- Carries the type and rating text on a small pneumatic gripper.
- It goes on the flat front face, anodised aluminium, 45 mm wide and 53 mm high, with vertical edges rounded to 1 mm.
- Datum: middle of the face's lower edge. Two pivot pin ends lie 15 mm to each side and 42.5 mm up, in countersinks 4.8 mm wide; they must stay accessible.
- Grease from the fingers, wiping with a cloth, 0 to 60 °C.
- The gripper may sit close to fixtures, so the label should add almost no depth.
- One on each gripper, 1,500 a year.

Short of marking the body itself, film is the thinnest way to carry text, and polyester withstands grease, wiping and 60 °C. I take self-adhesive PET, 0.1 mm thick, so the fitter only has to peel and press, and the body needs no holes.

At 28 x 16 mm it gives room for a few lines of text. It fits anywhere on the lower part of the face, well inside the rounded edges and below the pivot pins. The corners have a 1.5 mm radius, since a sharp corner would lift first when wiped. A simple steel-rule die cuts the outline.

The part in CadQuery (millimetres):

```python
"""Label. Origin: centre of its glued back, not the brief's datum; height along Y, printed side up (+Z)."""

import cadquery as cq

LABEL_W = 28
LABEL_H = 16
LABEL_T = 0.1
LABEL_R = 1.5

label = (
    cq.Workplane("XY")
    .rect(LABEL_W, LABEL_H)
    .extrude(LABEL_T)
    .edges("|Z")
    .fillet(LABEL_R)
)

result = label
```
